- Compound gear in a toy's gearbox, between the first reduction and the wheel axle. It turns freely on a fixed 2 mm steel pin at about 425 rpm, both ways.
- Datum: the end of the lid's boss on that pin. The case's boss faces it at 10.6 mm.
- Input: a nylon pinion of 10 teeth, shift +0.4, from 6.4 to 11.4 mm, 12.5 mm away. Step 4:1.
- Output: a nylon gear of 39 teeth, shift −0.4, from 0.4 to 3.9 mm, on the wheel axle 13 mm away. Step 3:1.
- Both mates have module 0.5 and 20 degrees.
- On the wheel axle, next to the output gear, sits a clutch flange 11 mm across, from 3.9 to 6.5 mm. The axle itself is 3 mm. At the worst torque the clutch slips, and the output gear slides up to 0.9 mm away from the flange, toward the lid.
- Worst torque on the output gear: 42 mN m.
- Yearly need: 60,000.

The two steps fix the tooth counts at 40 and 13. What is left to settle is where they sit along the pin.

The 40-tooth wheel has a tip radius of 10.35 mm and the axle is 13 mm away, so the wheel reaches to within 2.65 mm of the axle's centre. It clears the 3 mm axle but not the clutch flange. I therefore make the 13-tooth pinion 7.2 mm long, about twice what its mate needs, so that the wheel starts at 7.4 mm, beyond the flange. The wheel is 3 mm wide and ends 0.2 mm short of the case's boss.

One acetal moulding does it, running against nylon on both sides. At 42 mN m the pinion's teeth carry 42 / 9.75 = 4.3 N. The output gear has then slid 0.9 mm toward the lid, which leaves 2.8 mm of its face on the pinion: about 10 MPa with a form factor of 0.3.

A ring 1.3 mm deep is taken out of the wheel between hub and rim, so that the thick middle does not sink and pull the teeth out of round. The bore is 2.12 mm, a running fit on the pin.

CAD program (build123d, mm):

```python
"""Second gear, drawn about z. The datum, the end of the lid's boss, is at z = -1.4; the case's boss is toward +z."""

import math
from build123d import *

AXLE_D = 3
PRESSED = AXLE_D - 0.02
PIN_D = 2  # the steel pin that the gear turns on
GEAR_BORE = PIN_D + 0.12
MODULE, SHIFT, BACKLASH = 0.5, 0.4, 0.1  # contact ratio 1.47 and 1.56, and over 1.1 with all the bearings' play
WHEEL_TEETH = 40
LAST_PINION_TEETH = 13
SECOND_X = (-1.2, 6, 9)


def outline(*runs, grow=0):
    """A flat face. Each run is a corner, or a list of points that a smooth curve passes through; lines join the runs."""
    runs = [run if isinstance(run, list) else [run] for run in runs]
    edges = []
    for run, following in zip(runs, runs[1:] + runs[:1]):
        if len(run) > 1:
            edges.append(Edge.make_spline([Vector(p) for p in run]))
        if math.dist(run[-1], following[0]) > 1e-6:
            edges.append(Edge.make_line(run[-1], following[0]))
    if grow:
        edges = [edge if edge.geom_type in (GeomType.LINE, GeomType.CIRCLE) else Edge.make_spline([edge @ (k / 24) for k in range(25)]) for edge in Wire(edges).offset_2d(grow).edges()]
    return Face(Wire(edges))


def prism(face, axis, start, end, draft=0):
    """A flat face drawn out along an axis, widening by its draft; it is drawn in y and z, x and z, or x and y."""
    plane = {"x": Plane.YZ.offset(start), "y": Plane.XZ.offset(-start), "z": Plane.XY.offset(start)}[axis]
    way, face = Vector(*(end - start if a == axis else 0 for a in "xyz")), plane * face
    if not draft:
        return Solid.extrude(face, way)
    middle = face.center()
    wider = scale(face.outer_wire(), 1 + way.length * slope(draft) / face.outer_wire().distance_to(middle), about=middle, mode=Mode.PRIVATE)
    return Solid.make_loft([face.outer_wire(), Wire(wider.edges()).moved(Location(way))], ruled=True)


def turned(face, plane=Plane.XY):
    """A profile in radius and height, revolved about the plane's normal."""
    return plane * Solid.revolve(Plane.XZ * face, 360, Axis.Z)


def slope(degrees):
    return math.tan(math.radians(degrees))


def polar(r, degrees):
    return r * math.cos(math.radians(degrees)), r * math.sin(math.radians(degrees))


def spur(teeth):
    """Involute teeth of 20 degrees; pinions are shifted out, and wheels are shifted in, long in the tooth and thinned by the backlash."""
    shift, addendum, dedendum, thinning = (SHIFT, 1, 1.35, 0) if teeth < 17 else (-SHIFT, 1.1, 1.25, BACKLASH / MODULE)
    pitch, pressure = MODULE * teeth / 2, math.radians(20)
    base, root, tip = pitch * math.cos(pressure), pitch - MODULE * (dedendum - shift), pitch + MODULE * (addendum + shift)
    involute = lambda angle: math.tan(angle) - angle
    half = lambda r: math.degrees((math.pi / 2 + 2 * shift * math.tan(pressure) - thinning) / teeth + involute(pressure) - involute(math.acos(min(base / r, 1))))
    radii = [root, *(base + (tip - base) * k / 4 for k in range(5))]
    edges = []
    for k in range(teeth):
        at, following = k * 360 / teeth, (k + 1) * 360 / teeth
        up, down = ([polar(r, at + way * half(r)) for r in radii] for way in (-1, 1))
        edges += [Edge.make_spline([Vector(p) for p in up]), Edge.make_line(up[-1], down[-1]), Edge.make_spline([Vector(p) for p in down[::-1]]), Edge.make_line(down[0], polar(root, following - half(root)))]
    return Face(Wire(edges))


def shaft_bore(start, end, d=PRESSED):
    """The seat of a shaft, with a lead-in at each end."""
    r = d / 2
    return turned(outline((0, start), (r + 0.3, start), (r, start + 0.3), (r, end - 0.3), (r + 0.3, end), (0, end)))


def compound_gear(pinion_teeth, start, step, end):
    with BuildPart() as gear:
        add(prism(spur(pinion_teeth), "z", start, step))
        add(prism(spur(WHEEL_TEETH), "z", step, end))
        with BuildSketch(Plane.XY.offset(step)):  # web between hub and rim
            Circle(7.6)
            Circle(4, mode=Mode.SUBTRACT)
        extrude(amount=1.3, taper=5, mode=Mode.SUBTRACT)
        add(shaft_bore(start, end, GEAR_BORE), mode=Mode.SUBTRACT)
    return gear.part


result = compound_gear(LAST_PINION_TEETH, *SECOND_X)
```
